A servomotor drives our robot reducer through a pinion on its own shaft. Measure z from the pinion's motor end.

The shaft is 19 mm with a 6 x 6 key, and up to 24 mm of it enters. The motor flange's oil seal runs on a 32 h8 track between z = 12 and 26. The reducer begins at z = 28. From there the way in is a bore whose free width is 23.4 mm, and the pinion goes in and out through it with the motor. At z = 90 to 99 it meshes with two 36-tooth gears, module 1.5, 20°, shift -0.5, teeth thinned 0.03, at 36 mm centres. The space ends at z = 104.

Torque is 3.4 N m, 17 in a shock, at 1,815 rpm. The ratio is 3. Grease must not reach the motor. We make 20,000 a year.

A ratio of 3 needs 12 teeth, and so few would be undercut by the hob. A shift of +0.5 prevents that and matches the gears' -0.5. The tips come to 22.5, which still passes the 23.4 way in. The teeth are 11 wide and overlap the gears by 1 at each face.

The pinion is one piece, 100 long, turned from 16MnCr5 bar and carburised for the teeth and the seal track. A 20 mm stem links the teeth to the 32 mm shank, with 1.7 free round it. A neck of 15.5, just under the tooth roots, lets the hob run out.

The motor bore is blind, 24 deep, so grease has no path along the shaft. A relief groove at its bottom ends the keyway slotting tool's cut. An M4 set screw at z = 7, on the dry side of the seal, holds the pinion endwise.

The part in CadQuery (millimetres):

```python
"""Input pinion."""

import math
import cadquery as cq

LEAD_IN = 0.5
MODULE = 1.5
PRESSURE_ANGLE = 20
PINION_TEETH = 12
DEDENDUM, HOB_TIP = 1.25, 0.2  # in modules
SHIFT = 0.5  # plus on the pinion, minus on the gears
BACKLASH = 0.03  # off each wheel's teeth
GEAR_W = 9
OUTPUT_EDGE = 1
CENTRE_SINK_D, CENTRE_ANGLE = 3.4, 60
PINION_L, PINION_W = 100, GEAR_W + 2
PINION_D = MODULE * (PINION_TEETH + 2 + 2 * SHIFT)
PINION_NECK_D, PINION_NECK_L = 15.5, 15  # lets the hob run out
SHANK_D, SHANK_L = 32, 27  # h8, the track of the motor flange's seal; it ends 1 short of the reducer
STEM_D, STEM_L, STEM_ROOT_R = 20, 70, 2
MOTOR_SHAFT_D, MOTOR_BORE_DEPTH = 19, 24  # H7, for the shaft of a 1.5 kW servomotor; blind, so that no grease passes the seal
KEY_W, KEY_TOP, KEY_L, KEY_RELIEF_D = 6, 12.3, 20, 25.6  # DIN 6885 keyway for a 6 x 6 key
KEY_ROOT_R, KEY_RELIEF_R = 0.5, 0.8  # against cracks in the quench
SET_SCREW_D = 4
SET_SCREW_Z = 7
PINION_TEETH_Z = PINION_L - PINION_W
PINION_NECK_Z = PINION_TEETH_Z - PINION_NECK_L


def polar(radius, angle):
    return radius * math.cos(math.radians(angle)), radius * math.sin(math.radians(angle))


def section(*corners):
    """Half section of a round piece through corners (diameter, z); a third value is the corner's radius or, if negative, its chamfer."""
    points = [(d / 2, z) for d, z, *_ in corners]
    sketch = cq.Sketch().polygon([*points, points[0]])
    for d, z, edge in (c for c in corners if len(c) == 3):
        corner = sketch.reset().vertices(cq.selectors.NearestToPointSelector((d / 2, z, 0)))
        sketch = corner.fillet(edge) if edge > 0 else corner.chamfer(-edge)
    return cq.Workplane("XZ").placeSketch(sketch.reset())


def centre_hole():
    depth = CENTRE_SINK_D / 2 / math.tan(math.radians(CENTRE_ANGLE / 2))
    return section((0, -depth), (CENTRE_SINK_D, 0), (0, 0)).revolve(360, (0, 0, 0), (0, 1, 0))


def flank(module, teeth, shift, thinning, low_d, high_d, count=6):
    """Points (radius, angle from the tooth's middle) up an involute flank."""
    pressure = math.radians(PRESSURE_ANGLE)
    base_r = module * teeth / 2 * math.cos(pressure)
    half = (math.pi / 2 + 2 * shift * math.tan(pressure) - thinning / module) / teeth + math.tan(pressure) - pressure
    radii = [(low_d + (high_d - low_d) * k / (count - 1)) / 2 for k in range(count)]
    rolls = [math.acos(min(base_r / r, 1)) for r in radii]
    return [(r, math.degrees(half - math.tan(roll) + roll)) for r, roll in zip(radii, rolls)]


def root_fillet(module, teeth, shift, thinning):
    """Points (radius, angle from the gap's middle) that the hob's rounded tip leaves, from the root circle up to the involute."""
    pressure, pitch_r, tip_r = math.radians(PRESSURE_ANGLE), module * teeth / 2, HOB_TIP * module
    under = (DEDENDUM - shift) * module - tip_r
    aside = math.pi * module / 4 - (DEDENDUM * module - tip_r) * math.tan(pressure) - tip_r / math.cos(pressure) + thinning / 2
    points = []
    for normal in map(math.radians, (90, 65, 45, 30, PRESSURE_ANGLE)):
        along = under / math.tan(normal)
        x, y = along + tip_r * math.cos(normal), pitch_r - under - tip_r * math.sin(normal)
        points.append((math.hypot(x, y), math.degrees(math.atan2(x, y) - (along - aside) / pitch_r)))
    return points


def between_flanks(*curves):
    """The outline between a flank, given as curves of (radius, angle), and its mirror image about the x axis."""
    out = [[polar(r, angle) for r, angle in curve] for curve in curves]
    back = [[(x, -y) for x, y in reversed(curve)] for curve in reversed(out)]
    outline = cq.Workplane("XY")
    for curve in out:
        outline = outline.spline(curve)
    outline = outline.threePointArc((curves[-1][-1][0], 0), back[0][0])
    for curve in back:
        outline = outline.spline(curve)
    return outline.threePointArc((curves[0][0][0], 0), out[0][0]).close()


def tooth_gap(module, teeth, shift, thinning, tip_d):
    """A hobbed gap on +x, open a little past the tips."""
    root = root_fillet(module, teeth, shift, thinning)
    involute = flank(module, teeth, shift, thinning, 2 * root[-1][0], tip_d + 0.2)
    return between_flanks(root, [root[-1], *((r, 180 / teeth - angle) for r, angle in involute[1:])])


pinion = section(
    (MOTOR_SHAFT_D, 0, -LEAD_IN), (SHANK_D, 0, -LEAD_IN), (SHANK_D, SHANK_L, -OUTPUT_EDGE), (STEM_D, SHANK_L, STEM_ROOT_R),
    (STEM_D, STEM_L), (PINION_NECK_D, PINION_NECK_Z), (PINION_NECK_D, PINION_TEETH_Z),
    (PINION_D, PINION_TEETH_Z), (PINION_D, PINION_L, -LEAD_IN), (0, PINION_L), (0, MOTOR_BORE_DEPTH), (MOTOR_SHAFT_D, MOTOR_BORE_DEPTH),
).revolve(360, (0, 0, 0), (0, 1, 0))

key_relief = section(
    (0, KEY_L), (KEY_RELIEF_D, KEY_L, KEY_RELIEF_R), (KEY_RELIEF_D, MOTOR_BORE_DEPTH, KEY_RELIEF_R), (0, MOTOR_BORE_DEPTH),
).revolve(360, (0, 0, 0), (0, 1, 0))
keyway = (
    cq.Workplane("XY")
    .box(KEY_TOP, KEY_W, KEY_L + KEY_RELIEF_R, centered=(False, True, False))
    .edges("|Z")
    .fillet(KEY_ROOT_R)
)
set_screw = cq.Workplane("XZ", origin=(0, 0, SET_SCREW_Z)).circle(SET_SCREW_D / 2).extrude(-SHANK_D)
pinion = pinion.cut(key_relief).cut(keyway).cut(set_screw).cut(centre_hole().translate((0, 0, PINION_L)))

gap = (
    tooth_gap(MODULE, PINION_TEETH, SHIFT, BACKLASH, PINION_D)
    .extrude(PINION_W)
    .translate((0, 0, PINION_TEETH_Z))
)
for k in range(PINION_TEETH):
    pinion = pinion.cut(gap.rotate((0, 0, 0), (0, 0, 1), 360 / PINION_TEETH * k))

result = pinion
```
